A coil spring stands round the 40 mm steel tube of a truck cab's damper, and needs a fixed support on that tube at its lower end. The spring is 69.5 mm outside, of 7.5 mm wire, and pushes with up to 2,500 N. Between spring and support lies a flat plastic ring, 66 mm outside and 40.5 mm in bore; it must rest flat, so nothing near the tube may stand above its underside. The support is exposed to stones and salt, and has to stay within 80 mm across. Yearly need: 30,000.

The spring presses on a circle 62 mm across, 11 mm out from the tube, so bending sets the thickness. Taken as a strip fixed at the tube, the moment is 2,500 × 11 / (2π × 20) = 219 N·mm per mm. In 3 mm sheet that gives 146 MPa, against 235 for S235 steel; in 2 mm it would give 328 and yield.

I stamp the seat as a 68 mm disc with a 40.2 mm hole, which slips over the tube with 0.1 mm each side, and stitch-weld it there. Round the hole the disc is dished 3.5 mm downward at 45 degrees. The pocket this leaves beside the tube keeps a weld bead below the plastic ring. The rim is flat from about 52 mm outward, so the wire, from 54.5 mm, has flat steel below all but its outermost 0.75 mm. Paint follows the welding.

CAD program (FreeCAD, mm):

```python
"""Spring seat."""

import FreeCAD as App
import Part
from FreeCAD import Vector
from math import cos, radians, tan

TUBE_D = 40
SEAT_D = 68
SEAT_BORE = TUBE_D + 0.2
SEAT_T = 3
COLLAR_D, COLLAR_H, COLLAR_RADIUS = 43.6, 3.5, 1.5


def lean(depth, angle):
    """How far a drafted wall moves over its depth."""
    return depth * tan(radians(angle))


def bend(before, corner, after, radius):
    """Arc that rounds a 45 degree bend at the corner."""
    u = (before - corner).normalize()
    v = (after - corner).normalize()
    setback = lean(radius, 45 / 2)
    middle = corner + (u + v).normalize() * (radius / cos(radians(45 / 2)) - radius)
    return Part.Arc(corner + u * setback, middle, corner + v * setback)


def side(points, first_radius, second_radius):
    """Edges of one side of the sheet, from the axis to the rim."""
    a, b, c, d = points
    first = bend(a, b, c, first_radius)
    second = bend(b, c, d, second_radius)
    curves = [
        Part.LineSegment(a, first.StartPoint),
        first,
        Part.LineSegment(first.EndPoint, second.StartPoint),
        second,
        Part.LineSegment(second.EndPoint, d),
    ]
    return [curve.toShape() for curve in curves]


# the dish slopes at 45 degrees
rim, top, toe = SEAT_D / 2, COLLAR_D / 2, COLLAR_D / 2 + COLLAR_H
shift = lean(SEAT_T, 45 / 2)
small, large = COLLAR_RADIUS, COLLAR_RADIUS + SEAT_T

inner = [
    Vector(0, 0, SEAT_T - COLLAR_H),
    Vector(top - shift, 0, SEAT_T - COLLAR_H),
    Vector(toe - shift, 0, SEAT_T),
    Vector(rim, 0, SEAT_T),
]
outer = [Vector(0, 0, -COLLAR_H), Vector(top, 0, -COLLAR_H), Vector(toe, 0, 0), Vector(rim, 0, 0)]

# Half a section, to be revolved about z
edges = [
    *side(inner, small, large),
    Part.makeLine(inner[-1], outer[-1]),
    *side(outer, large, small)[::-1],
    Part.makeLine(outer[0], inner[0]),
]
section = Part.Face(Part.Wire(edges))

bore = Part.makeCylinder(SEAT_BORE / 2, 4 * COLLAR_H, Vector(0, 0, -2 * COLLAR_H))

result = section.revolve(Vector(0, 0, 0), Vector(0, 0, 1), 360).cut(bore)
Part.show(result)
```
